A robot's arm is turned through this belt wheel, at up to 12 N m. It sits on a 35 mm sleeve under a 35 × 47 mm bearing, whose inner ring is 38.8 mm across and has its lower face as datum. A 4 × 10 key is centred 11 mm below, and the sleeve ends 31 mm below with a thread for a 50 × 8 mm locknut, which may not project. The 20 mm AT3 belt runs 20 mm below, from a 20-tooth pulley, and a flanged idler keeps it in line; the ratio is 4.5. Between belt and bearing a loose stop ring, 4.76 mm thick with a 42.2 mm bore, turns about the same axis, held by a light single-turn retaining ring for a 42 mm shaft, 0.8 mm thick and 41 mm inside. A 6 × 18 mm steel pin at 33 mm radius drives it and must reach to 3 mm below the datum. The air is clean; yearly need, 150.

4.5 × 20 gives 90 teeth, 85.5 mm over the tips. The blank is turned from 6061-T6, hobbed and then anodised against wear. A 22 mm face carries the 20 mm belt.

Above the teeth a 42 mm hub is the stop ring's journal, with a 1 mm groove for its retaining ring. The hub ends in a 38 mm land, 0.5 mm high, which presses on the bearing's inner ring only.

The locknut sits in a recess 64 mm wide and 8 deep, flush with the lower face; the 7 mm around it lets a socket in.

The key has 6 mm of straight side and stands 1.5 mm into the hub. At 12 N m it sees 12 / 0.0175 = 686 N, or 76 MPa, well below the alloy's yield of about 275.

A blind 5.98 mm hole, 12.5 mm deep, grips 12 mm of the pin and leaves 6 mm standing out. Its floor is flat, 1.5 mm over the locknut's recess. A drill point below that depth would run 1.8 mm deeper and leave only 0.26 mm of metal at the recess's corner, where the drill may break through. So the drill stops short, and an end mill cuts the floor.

The part in CadQuery (millimetres):

```python
"""Rotation wheel. Its lower face is z = 0; the bearing's lower face, from which the brief measures, is z = 31."""

import math
import cadquery as cq

DECK_Z0 = 395
WIDE_WHEEL_W = 22
ROTATION_WHEEL_Z0 = 366
ROTATION_SEAT_Z = DECK_Z0 + 2
ROTATION_RECESS = (64, 8)
STOP_L = 18
STOP_OUT = (6, 9)
ROTATION_MARK_R = 33
STOP_RING_T = 4.76
WHEEL_HUB_D = 42
KEEPER, KEEPER_GROOVE = (41, 47, 0.8), (WIDE_WHEEL_W + STOP_RING_T + 0.1, 1)  # the stop ring's retaining ring; its groove's height and width
PITCH = 3
TOOTH_H = 1.1
TOOTH_TIP = 1.5
FLANK = 25
CORD = 0.205
SECOND_TEETH = (20, 90)
HOB_MODULE, HOB_ANGLE = 0.9, 14.5  # this hob's base pitch is within 1% of that of the belt's 25 degree rack, so it cuts the belt's flank
KEY_DEPTH = {2: (1.2, 1), 3: (1.8, 1.4), 4: (2.5, 1.8)}  # in the shaft, in the hub
STOP_SEAT = 5.98


def polar(r, angle):
    return r * math.cos(math.radians(angle)), r * math.sin(math.radians(angle))


def tip_d(teeth):
    return teeth * PITCH / math.pi - 2 * CORD


def half_gap(r, module, teeth, shift, play, flank):
    """Half the angle of a hobbed gap at a radius, in radians."""
    angle, involute = math.radians(flank), lambda a: math.tan(a) - a
    base = module * teeth / 2 * math.cos(angle)
    return (math.pi / 2 - 2 * shift * math.tan(angle) + play / module) / teeth - involute(angle) + involute(math.acos(min(base / r, 1)))


def hob_setting(teeth):
    """Shift and side cut for a groove as deep as the belt's tooth and, at half height, as wide: it has no play."""
    middle, width = (tip_d(teeth) - TOOTH_H) / 2, TOOTH_TIP + TOOTH_H * math.tan(math.radians(FLANK))
    shift = (tip_d(teeth) / 2 - TOOTH_H) / HOB_MODULE - teeth / 2 + 1.25
    return shift, HOB_MODULE * teeth * (width / 2 / middle - half_gap(middle, HOB_MODULE, teeth, shift, 0, HOB_ANGLE))


def belt_teeth(teeth, width):
    """The gaps that a hob leaves in the wheel's blank."""
    shift, play = hob_setting(teeth)
    tip = tip_d(teeth)
    root = HOB_MODULE * (teeth / 2 - 1.25 + shift)
    side = [polar(r, math.degrees(half_gap(r, HOB_MODULE, teeth, shift, play, HOB_ANGLE))) for r in (root, tip / 2 + 0.05)]
    outline = [*((x, -y) for x, y in side), (tip / 2 + 0.5, 0), *reversed(side)]
    gap = cq.Workplane("XY").polyline(outline).close().extrude(width).val()
    return cq.Workplane("XY").polarArray(0, 0, 360, teeth).eachpoint(lambda loc: gap.moved(loc))


teeth = SECOND_TEETH[1]
width = WIDE_WHEEL_W
bore = 35
height = ROTATION_SEAT_Z - ROTATION_WHEEL_Z0
hub = WHEEL_HUB_D
land = 38
key = 4
recess = ROTATION_RECESS
groove = KEEPER_GROOVE
chamfer = 0.3

profile = [
    (bore / 2, recess[1]),
    (recess[0] / 2, recess[1]),
    (recess[0] / 2, 0),
    (tip_d(teeth) / 2, 0),
    (tip_d(teeth) / 2, width),
    (hub / 2, width),
    (hub / 2, groove[0]),
    (KEEPER[0] / 2, groove[0]),
    (KEEPER[0] / 2, sum(groove)),
    (hub / 2, sum(groove)),
    (hub / 2, height - 0.5 - chamfer),
    (hub / 2 - chamfer, height - 0.5),
    (land / 2, height - 0.5),
    (land / 2, height),
    (bore / 2 + chamfer, height),
    (bore / 2, height - chamfer),
]
wheel = cq.Workplane("XZ").polyline(profile).close().revolve(360, (0, 0, 0), (0, 1, 0))
wheel = wheel.cut(belt_teeth(teeth, width))

keyway = cq.Workplane("XY").box(bore / 2 + KEY_DEPTH[key][1], key, 200, centered=(False, True, True))
wheel = wheel.cut(keyway)

# milled flat: a drill point would come too near the locknut's recess
pin_seat = (
    cq.Workplane("XY", origin=(-ROTATION_MARK_R, 0, width))
    .circle(STOP_SEAT / 2)
    .extrude(-(STOP_L - STOP_OUT[0] + 0.5))
)
wheel = wheel.cut(pin_seat)

result = wheel
```
